Each forearm of a delta robot is a pair of parallel rods, held on balls by springs that draw the two together. Design the piece at each end of a rod. 2,400 are needed a year.

From the ball's centre:
- The ball is 16 across, on a 7 mm neck that comes from the other rod's side; the rod leans up to 43° on it.
- Between ball and piece sits a replaceable plastic liner, pressed into a 20 mm seat: 20.09 across its knurl, 10 deep behind the centre, its rear corner rounded 5.5, reaching 1.5 past the centre. It must come out without damage to the piece.
- The carbon tube, 18 outside and 14 inside, begins 72 along the rod.
- A 5 mm pin for two springs crosses the rod 37 from the ball, square to the cup's axis. The springs pull 350 N together.
- The rod carries about 1,000 N at the drives' peak.

It works over food packs, and every gram is accelerated.

Nearly everything here is round about the rod's line, so the piece is turned from 6061 bar at both ends. The cup is then milled across it and the pin's hole drilled in a jig.

The liner's seat is 20 across, which grips the knurl by 0.09, and its corner is rounded 5, clear of the liner's 5.5. The head is a 29 mm sphere, which leaves 4.5 mm round and behind the seat, and 2.4 at its rounded corner. It is cut away 1.5 past the ball's centre, so the neck can swing. A 2.5 mm hole through the back lets a punch push a worn liner out.

The pin's hole is 5.1, and lies on the rod's centre line like the ball. A spigot 30 long enters the tube with 0.12 on the diameter for glue. Its area is about π × 13.9 × 30 = 1,310 mm², so 1,000 N is under 0.8 MPa. A 9 mm bore, 55 deep, takes weight out of spigot and shank and stops short of the pin. The piece is tumbled and anodised.

CAD program (build123d, mm):

```python
"""Rod end."""

import math
from build123d import *

BOND = 0.12
LEAD_IN = 0.5
NECK_BLEND = 3
CUP_R, SHANK_D, SHANK_L, THROAT_D, THROAT_L, CUP_RELIEF = 14.5, 22, 72, 20, 28, 19
LINER_D = 20
LINER_H = 10
LINER_R = 5
LINER_LEAD = 0.3
CUP_LIP = 1.5  # cup and liner run on straight past the ball's centre, so that the ball has no edge to climb
PUSH_HOLE_D = 2.5  # to push a worn liner out
ROD_BORE = 14
SPIGOT_L = 30
SPIGOT_BORE = 9
PIN_DOWN = 37
PIN_HOLE = 5.1
DOWN = (Align.CENTER, Align.CENTER, Align.MAX)
UP = (Align.CENTER, Align.CENTER, Align.MIN)
CUT = Mode.SUBTRACT


def tan(degrees):
    return math.tan(math.radians(degrees))


def facing(at, way):
    return Plane(origin=at, z_dir=way).location


def drum(d, z0, z1, mode=Mode.ADD):
    with Locations((0, 0, z0)):
        Cylinder(d / 2, z1 - z0, align=UP, mode=mode)


def drilled(d, depth):
    """A hole that ends in the drill's point."""
    drum(d, -depth, 0, CUT)
    with Locations((0, 0, -depth)):
        Cone(0, d / 2, d / 2 / tan(70), align=DOWN, mode=CUT)


def lead_in(d, size=LEAD_IN):
    Cone(d / 2, d / 2 + size, size, align=DOWN, mode=CUT)


def nearest(vertices, points):
    return [min(vertices, key=lambda v: math.dist((v.X, v.Y), p)) for p in points]


def rod_end_section():
    """The ball's centre is the origin, and the spigot points down."""
    throat = (THROAT_D / 2, -math.sqrt(CUP_R**2 - (THROAT_D / 2) ** 2))
    spigot, end = (ROD_BORE - BOND) / 2, -SHANK_L - SPIGOT_L
    with BuildSketch() as sketch:
        with BuildLine():
            ThreePointArc((0, CUP_R), (CUP_R, 0), throat)
            Polyline(throat, (SHANK_D / 2, -THROAT_L), (SHANK_D / 2, 1 - SHANK_L), (SHANK_D / 2 - 1, -SHANK_L), (spigot, -SHANK_L),
                     (spigot, end + 1), (spigot - 1, end), (0, end), (0, CUP_R))
        make_face()
        fillet(nearest(sketch.vertices(), [throat]), NECK_BLEND)
    return sketch.sketch


SPIGOT_DRILL_DEPTH = 55


def liner_blank(d, corner):
    with BuildPart() as blank:
        drum(d, -LINER_H, CUP_LIP)
        fillet(blank.edges().sort_by(Axis.Z)[0], corner)
    return blank.part


CUP = facing((0, 0, 0), (0, 1, 0))  # the cup opens toward the other rod

with BuildPart() as end:
    revolve(Plane.XZ * rod_end_section(), Axis.Z)
    with Locations(CUP):
        drum(2 * CUP_RELIEF, CUP_LIP, CUP_R, CUT)
        add(liner_blank(LINER_D, LINER_R), mode=CUT)
        with Locations((0, 0, CUP_LIP)):
            lead_in(LINER_D, LINER_LEAD)
        drum(PUSH_HOLE_D, -CUP_R, 0, CUT)
    with Locations(facing((0, 0, -PIN_DOWN), (1, 0, 0))):
        drum(PIN_HOLE, -SHANK_D, SHANK_D, CUT)
    with Locations(facing((0, 0, -SHANK_L - SPIGOT_L), (0, 0, -1))):
        drilled(SPIGOT_BORE, SPIGOT_DRILL_DEPTH)

result = end.part
```
